A 27-inch monitor stands on the top shelf of a hospital equipment tower. This post lifts its bracket off the shelf and lets staff set the monitor's direction once, at installation.

- Below: a steel shelf, 8 mm thick at this spot, with an 11 mm hole, reached from underneath.
- Above: the bracket's steel foot, 5 mm thick, with an 11 mm hole, reached from above. It must turn on the post until it is tightened.
- Both are flat for at least 33 mm round the hole.
- Monitor and bracket weigh about 10 kg, with their centre some 60 mm off the post's axis.
- Someone may push the monitor with 100 N, 250 mm above the shelf.
- Wiped with disinfectant.
- 40 a year.

The post only has to be a broad, square spacer with a thread at each end, so I turn it from 6061 bar and tap it right through for M10.

The height comes from the screws. An M10 × 25 from below leaves 17 mm in the thread after the 8 mm shelf, and an M10 × 20 from above leaves 15 mm after the bracket. At 36 mm the two ends stay 4 mm apart, and both have at least 1.5 diameters of thread, which aluminium needs.

The diameter of 56 mm gives the clamped faces their grip. A push of 100 N at 250 mm is 25 N m, and the weight of 10 kg at 60 mm brings another 6 N m. Over the 27 mm from the screw to the edge of the face, these 31 N m add about 1.1 kN to the screw, little for an M10. Both rims have a 1 mm chamfer, so they don't scratch the paint while the bracket is turned.

Disinfectants with chlorine or alkali would stain and pit bare aluminium. Anodising wouldn't last, as alkali dissolves that too. So I have the side and both chamfers powder-coated, about 80 µm thick. The end faces are masked, so that the coat adds nothing that could creep under the screws' pull, and the thread is plugged. Once the post is fitted, shelf, bracket and screws cover what stays bare.

The part in FreeCAD (millimetres):

```python
"""Monitor post."""

import FreeCAD as App
import Part
from FreeCAD import Vector

MONITOR_POST_H = 36

# side and chamfers powder-coated; end faces and thread stay bare
post = Part.makeCylinder(28, MONITOR_POST_H)
post = post.makeChamfer(1, [e for e in post.Edges if isinstance(e.Curve, Part.Circle)])
post = post.cut(Part.makeCylinder(5, MONITOR_POST_H + 2, Vector(0, 0, -1)))

result = post
Part.show(result)
```
